This part stands between a robot's floor plate and the seat of its slewing ring. Heights are from the floor plate's top, radii from the turning axis. The seat is a steel disc of Ø364 with a Ø228 bore, and its underside lies at 51. Part and neighbours are welded together.

The load is 4.1 kN m of tilt from any side, plus 5.5 kN downward.

A band of leads, 21 wide and 37 high and centred 22 up, shares the space. It runs outside the support at radius 212 in clamps that reach in to radius 184. On the +y side it crosses to the inside, where it winds in a spiral that reaches out to radius 168 at mid-swing and may lean on your part as it opens. The leads must cross without a sharp turn. We build 120 machines a year.

Leads and clamps leave a ring of space from radius 168 to 184. A wall of 8 mm at Ø360 outside sits in the middle of it with 4 mm on each side.

The band must cross the wall, so the hoop is open: 325° of arc, with a gap of 35° that is 105 mm wide at its narrowest, between the rounded ends. A 21 mm band passes through it at a slant.

Strength allows the gap. A closed hoop of this size would see 4.1 × 10⁶ / (π × 176² × 8) = 5 MPa from the tilt, so there is a wide margin for what the opening takes away. The height is the 51 mm between plate and seat.

I cut a plain strip of S235 by laser and roll it. It needs no holes and no closing seam. Cut square, though, its ends would have sharp edges, and the leads rub on them as the spiral opens and closes, which can cut through their jackets. So the four upright edges at the gap are rounded to R3, which leaves 2 mm of flat on each end; that is ground on the flat strip, before rolling.

The model, in build123d:

```python
"""Ring support. An open hoop: the leads pass through its gap.

The gap is drawn from 325 to 360 degrees, counter-clockwise from +x. The hoop is welded in turned 107.5 degrees counter-clockwise, which centres the gap on +y.
"""

import math
from build123d import *

SUPPORT_D, SUPPORT_T, SUPPORT_H, SUPPORT_ARC = 360, 8, 51, 325
END_R = 3  # on the upright edges at the gap, where the leads rub; ground before rolling


def broken(*corners):
    """The corners (r, z) of a turned section; a third number chamfers that corner."""
    points = []
    for k, (r, z, *size) in enumerate(corners):
        for other in (corners[k - 1], corners[(k + 1) % len(corners)]) if size else ():
            share = size[0] / math.dist((r, z), other[:2])
            points.append((r + (other[0] - r) * share, z + (other[1] - z) * share))
        points += [] if size else [(r, z)]
    return points


def section(points):
    """Half of a round piece's section, to be revolved about z."""
    with BuildSketch(Plane.XZ) as s:
        Polygon(*points, align=None)
    return s.sketch


def tube_section(bore, d, z0, z1, edge=0):
    corners = [(bore / 2, z0), (d / 2, z0), (d / 2, z1), (bore / 2, z1)]
    return broken(*[(*c, edge) if edge else c for c in corners])


with BuildPart() as p:
    revolve(section(tube_section(SUPPORT_D - 2 * SUPPORT_T, SUPPORT_D, 0, SUPPORT_H)), Axis.Z, SUPPORT_ARC)
    fillet(p.edges().filter_by(Axis.Z), END_R)

result = p.part
```
